Each of the four wheel drives of a cargo carrier is bolted to a hull wall of 3 mm steel, which is too thin for the 360 N m by which the wheel tilts it; design what spreads that load on the inside, 800 a year. From the wheel's axis, the drive has a 40 mm spigot, five M10 screws on a 72 mm circle at −30°, 30°, 90°, 150° and 210°, an 8 mm dowel at 270° and a bundle of wires that needs a 42 x 10 mm slot 61 mm up. The hull's floor lies 47 mm below the axis and the deck frame 156 above; two 30 mm square cross tubes end here, one centred 141 above the axis, the other 32 below it and 70 toward the nearer end of the vehicle, so to the left on some corners and to the right on others.

I weld a flat plate to the wall. It is 6 mm S355, laser-cut, and makes the wall 9 mm thick where the screws clamp. It runs the full 203 mm from floor to deck frame, so the tilting load reaches the wall's welded edges and the two cross tubes instead of bending thin sheet.

The lower tube reaches 85 mm from the axis. A width of 180 covers it on either side, and because the plate is symmetrical, one piece fits all four corners. From 40 mm above the axis it narrows to 60 at the top, where only a 30 mm tube has to land; the rest would be dead weight.

The spigot's hole is 40.5 mm and the screw holes are 11, so wall and plate needn't line up perfectly after welding. The dowel's hole is closer, at 8.3, because it sets the drive's angle. The dowel reaches through the wall into the plate, so there the two may be at most 0.3 mm out of line, less the paint; pins through the holes must hold them while they are welded.

The model, in build123d:

```python
"""Doubler."""

from math import cos, radians, sin
from build123d import *

CLEAR = {3: 3.4, 4: 4.5, 5: 5.5, 6: 6.6, 8: 9, 10: 11, 12: 13.5}  # ISO 273, medium
TYRE_D = 580
AXLE_Z = TYRE_D / 2
HULL_T = 3
BELLY_Z = 240
FRAME_Z = 446  # underside of the deck frame
FLOOR_Z = BELLY_Z + HULL_T
DOUBLER_W, DOUBLER_T, DOUBLER_TOP_W, DOUBLER_KNEE = 180, 6, 60, 40  # it narrows from this height above the axle
MOUNT_D = 40
MOUNT_PCD = 72
MOUNT_SCREWS = 5
DOWEL_D = 8
DOWEL_PLAY = 0.3
WIRE_Y = 61
WIRE_SLOT_L = 42
WIRE_SLOT_W = 10
PANEL_PLAY = 0.5  # of a fitting in its coated hole


def polar(radius, angle):
    return radius * cos(radians(angle)), radius * sin(radians(angle))


def bolt_circle(diameter, count, start=0):
    return [polar(diameter / 2, start + k * 360 / count) for k in range(count)]


*MOUNT_HOLES, DOWEL_AT = bolt_circle(MOUNT_PCD, MOUNT_SCREWS + 1, -30)


def drive_cutouts(*centres):
    """Spigot hole, screw holes, dowel hole and wire slot for a hub drive, in a plate that is drawn upright."""
    with BuildSketch() as holes:
        with Locations(*centres):
            Circle((MOUNT_D + PANEL_PLAY) / 2)
            with Locations(*MOUNT_HOLES):
                Circle(CLEAR[10] / 2)
            with Locations(DOWEL_AT):
                Circle((DOWEL_D + DOWEL_PLAY) / 2)
            with Locations((0, WIRE_Y)):
                SlotOverall(WIRE_SLOT_L, WIRE_SLOT_W)
    return holes.sketch


with BuildPart() as doubler:
    with BuildSketch():
        half = [(DOUBLER_W / 2, FLOOR_Z - AXLE_Z), (DOUBLER_W / 2, DOUBLER_KNEE), (DOUBLER_TOP_W / 2, FRAME_Z - AXLE_Z)]
        Polygon(*half, *[(-x, y) for x, y in half[::-1]], align=None)
        add(drive_cutouts((0, 0)), mode=Mode.SUBTRACT)
    extrude(amount=DOUBLER_T)

result = doubler.part
```
